If a robot's elbow overruns its range, a lug on the forearm must hit something solid. This piece holds a crushable block on each side for it to hit.

- It lies on the elbow reducer's flange, 326 mm across, round a nose of 272 mm. Axial room under the forearm's flank, which swings across: 31 mm over the screws, 26 mm from 195 mm radius outward.
- Nine of the reducer's M10 screws, 12° apart on a 300 mm circle, can pass through it. Four 10 mm pins stand in the flange on the same circle, ±30° and ±42° from the middle screw.
- The blocks measure 20 x 44 mm, 36 mm long, each with an M8 stud 10 mm long. They sit at 190 mm radius, 12.5° to each side of the middle, facing away from each other.
- Worst crash: 215 kN on one block. The piece may be renewed afterwards.
- 400 a year.

215 kN at 190 mm radius is 41 kN m about the elbow. Screw friction alone won't hold that, so the piece is a ring segment long enough to take all nine screws and all four pins. The pin holes are 10.3 mm, because the flange comes with its own holes and the spacing must be allowed some error.

A short horn reaches out to 216 mm and carries the blocks on its two flanks. At the flange's edge it is 71 mm wide and 20 mm thick. The middle of that section lies 159 mm from the elbow's axis. The force stands square to a flank that leans 12.5°, so its lever is 190 - 159 x cos 12.5° = 35 mm, and bending gives 215,000 x 35 / 16,600 = 450 MPa. Its outward share, 47 kN, adds 33 MPa. S355 yields at 345 MPa in 20 mm plate, so in that steel the horn is overloaded by 40% and would bend in the worst crash. Before the piece is made, the plate must be changed to S690QL, which yields at 690 MPa.

The 20 mm thickness matches the blocks. With the screws' 10 mm heads it takes 30 of the 31 mm under the forearm, so the plate can't be thicker. The outline is laser cut in plate, the holes are drilled, and the stud holes are tapped into the horn's flanks.

The model, in CadQuery:

```python
"""A3 stop."""

import math
import cadquery as cq

SHEAR_D = 10


def polar(r, angle):
    return r * math.cos(math.radians(angle)), r * math.sin(math.radians(angle))


def on_circle(d, angles):
    return [polar(d / 2, a) for a in angles]


def both_sides(half):
    """The points of an outline that is symmetric about X, from those on one side."""
    return [*half, *[(x, -y) for x, y in half[::-1]]]


STUD = 10
A3_NOSE = 272                   # diameters of the reducer's case
A3_FLANGE = 326
A3_CASE_PCD = 300
STOP_T = 20


def sector(inner, outer, half):
    """Part of a ring, so many degrees to each side of +X."""
    return (
        cq.Workplane("XY")
        .moveTo(*polar(inner, -half))
        .lineTo(*polar(outer, -half))
        .threePointArc((outer, 0), polar(outer, half))
        .lineTo(*polar(inner, half))
        .threePointArc((inner, 0), polar(inner, -half))
        .close()
        .extrude(STOP_T)
    )


A3_ZERO_R = 190
A3_STOP_HALF = 12.5
A3_SCREW_CLEAR = 11             # M10
A3_STOP_SCREWS = on_circle(A3_CASE_PCD, range(-48, 49, 12))
A3_STOP_PINS = both_sides(on_circle(A3_CASE_PCD, (30, 42)))

# The horn that carries the buffers
horn = (
    cq.Workplane("XY")
    .polyline(both_sides([polar(150, -A3_STOP_HALF), polar(216, -A3_STOP_HALF), (196, -10)]))
    .close()
    .extrude(STOP_T)
)
horn = horn.edges(cq.selectors.BoxSelector((195, -11, 5), (197, 11, 15))).fillet(20)
horn = horn.edges(">X").fillet(3)

stop = sector(A3_NOSE / 2 + 2, A3_FLANGE / 2, 53).union(horn)

# Screws and shear pins
screw_holes = cq.Workplane("XY").pushPoints(A3_STOP_SCREWS).circle(A3_SCREW_CLEAR / 2).extrude(STOP_T)
pin_holes = cq.Workplane("XY").pushPoints(A3_STOP_PINS).circle((SHEAR_D + 0.3) / 2).extrude(STOP_T)  # clear, since the reducer comes with its own holes
stop = stop.cut(screw_holes).cut(pin_holes)

# M8 buffer threads, square to the horn's sides
thread_r, core = 8 / 2, 6.8 / 2
depth = STUD + 3
drill_depth = depth + 4
buffer_hole = (
    cq.Workplane(cq.Plane(
        origin=(*polar(A3_ZERO_R, A3_STOP_HALF), STOP_T / 2),
        xDir=(*polar(1, A3_STOP_HALF), 0),
        normal=(0, 0, 1),
    ))
    .polyline([
        (0, 2),
        (thread_r, 2),
        (thread_r, -depth),
        (core, -depth),
        (core, -drill_depth),
        (0, -drill_depth - core / math.tan(math.radians(118 / 2))),
    ])
    .close()
    .revolve(360, (0, 0), (0, 1))
)
stop = stop.cut(buffer_hole).cut(buffer_hole.mirror("XZ"))

result = stop
```
